When the operator of a 5 t hand chain hoist lets go, two sprung pawls catch this wheel, and the brake discs on its two faces hold the load's drive shaft to it. It turns freely on a 46 mm boss between two clamping faces 9 mm apart, with a 2 mm disc of 80 mm diameter on each side; the pawls are 4.5 mm thick with tips rounded to 0.8 mm, pivot 62 mm from the axis on opposite sides, and reach in to 45 mm radius, 30° round from their pivots. The shaft's 32 N·m may fall on one pawl alone, a full turn of the shaft moves the hook 3.3 mm, and oil or dust may get in; 3,000 wheels are needed a year.

The teeth must catch soon and must not let a pawl slip. There are 24, so the wheel turns back at most 15° before a pawl drops in, which is 0.14 mm at the hook. The number is even because the pawls stand opposite each other: with an odd number one would always be half a tooth out.

The catching faces are undercut by 8°, so the load draws the pawls toward the roots. Teeth run from 90 to 100 mm diameter, outside the 80 mm discs, which keeps the friction faces whole.

One pawl alone takes 32 N·m / 47.5 mm = 674 N, or 50 MPa on the 4.5 × 3 mm that touch between the rounded corners. Wear matters more than strength, so the wheel is laser cut from 5 mm C45 and hardened, and its working faces are finished afterwards. A 46.4 mm bore lets it turn and slide on the boss.

The model, in CadQuery:

```python
"""Ratchet. The teeth are undercut, so the load draws the pawls home."""

import math
import cadquery as cq

BOSS_D = 46
RATCHET_T = 5
RATCHET_D, RATCHET_ROOT, RATCHET_TEETH = 100, 90, 24


def polar(radius, angle):
    return radius * math.cos(math.radians(angle)), radius * math.sin(math.radians(angle))


def is_root(edge):
    c = edge.Center()
    return math.hypot(c.x, c.y) < RATCHET_ROOT / 2 + 0.01


def is_undercut_tip(edge):
    """The tip corner that lies clockwise of its tooth's root."""
    c = edge.Center()
    angle = math.degrees(math.atan2(c.y, c.x))
    return math.hypot(c.x, c.y) > RATCHET_D / 2 - 0.01 and (angle + step / 2) % step < step / 2


step = 360 / RATCHET_TEETH
tooth = [(RATCHET_ROOT / 2, 0), (RATCHET_D / 2, -0.8), (RATCHET_D / 2, 1.2)]
ratchet = (
    cq.Workplane("XY")
    .polyline([polar(r, angle + k * step) for k in range(RATCHET_TEETH) for r, angle in tooth])
    .close()
    .extrude(RATCHET_T)
)
ratchet = ratchet.edges("|Z").filter(is_undercut_tip).fillet(0.3)
ratchet = ratchet.edges("|Z").filter(is_root).fillet(0.5)
ratchet = ratchet.cut(cq.Workplane("XY").circle(BOSS_D / 2 + 0.2).extrude(RATCHET_T))

result = ratchet
```
